A servo turns a robot's wrist through this coupling, which must pass torque and keep the hand's weight off the servo. Heights are from the top of the upper wrist bearing (20 × 32 × 7, inner ring on the shaft). The shaft ends 0.2 below, with two 3 mm dowels and, 45° from them, four M2.5 screws coming up, all on a 12 mm circle. The servo's horn starts 6 up and has two 3 mm pins pointing down, 5.5 long below it, on the same circle, 90° from the dowels. The housing leaves a 30 mm bore for the first 2 mm, then 21 mm. Peak torque is 4 N m, the wrist swings 120° each way all day, and 30 are needed a year.

The coupler fills the 6 mm under the horn but must not touch it, so I make it 5.5 mm high and leave 0.5 mm. It is turned from 6061 bar, then drilled, tapped and reamed.

A 24 mm collar, 1.5 mm thick, rests on the bearing's inner ring. The shaft ends 0.2 mm lower, so the four M2.5 screws pull the collar down and clamp the bearing. Above it a 19 mm body clears the 21 mm bore by 1 mm.

Torque takes another way than the screws. Two reamed 3 mm holes take the shaft's dowels. Two 4.5 mm holes take thin polymer bushes, in which the horn's pins slide up and down, so no weight reaches the servo. At 4 N m each pin pushes with 4 / 0.012 = 333 N, or 22 MPa on a 3 × 5 mm bush. That is the part to watch for wear.

CAD program (FreeCAD, mm):

```python
"""Wrist coupler. The top of the upper wrist bearing lies at z = -43; z points up."""

import math
import FreeCAD as App
import Part
from FreeCAD import Vector

UP = Vector(0, 0, 1)
DOWN = Vector(0, 0, -1)


def polar(r, angle):
    return r * math.cos(math.radians(angle)), r * math.sin(math.radians(angle))


def circle_of(count, d, z, start=0):
    return [Vector(*polar(d / 2, start + 360 * k / count), z) for k in range(count)]


HORN_T = 2
WRIST_SEAT = -35
WRIST_ROOF = -43
HORN_CIRCLE = 12
COUPLER_TOP, WRIST_PIN, COUPLER_BUSH = WRIST_SEAT - HORN_T - 0.5, (3, 10), (3, 4.5, 5)
COUPLER_SCREWS = circle_of(4, HORN_CIRCLE, -63, 45)
COUPLER_DOWELS, COUPLER_BUSHES = (circle_of(2, HORN_CIRCLE, COUPLER_TOP, start) for start in (0, 90))


def turned(profile):
    points = [Vector(x, 0, z) for x, z in profile]
    face = Part.Face(Part.makePolygon(points + points[:1]))
    return face.revolve(Vector(0, 0, 0), UP, 360)


def drill(points, way, d, depth):
    return [Part.makeCylinder(d / 2, depth, p, way) for p in points]


part = turned([(0, WRIST_ROOF), (12, WRIST_ROOF), (12, WRIST_ROOF + 1.5), (9.5, WRIST_ROOF + 1.5), (9.5, COUPLER_TOP), (0, COUPLER_TOP)])
holes = drill(COUPLER_SCREWS, UP, 2.5, 27)
holes += drill(COUPLER_DOWELS, DOWN, WRIST_PIN[0], 6)
holes += drill(COUPLER_BUSHES, DOWN, COUPLER_BUSH[1], 6)

result = part.cut(holes).removeSplitter()
Part.show(result)
```
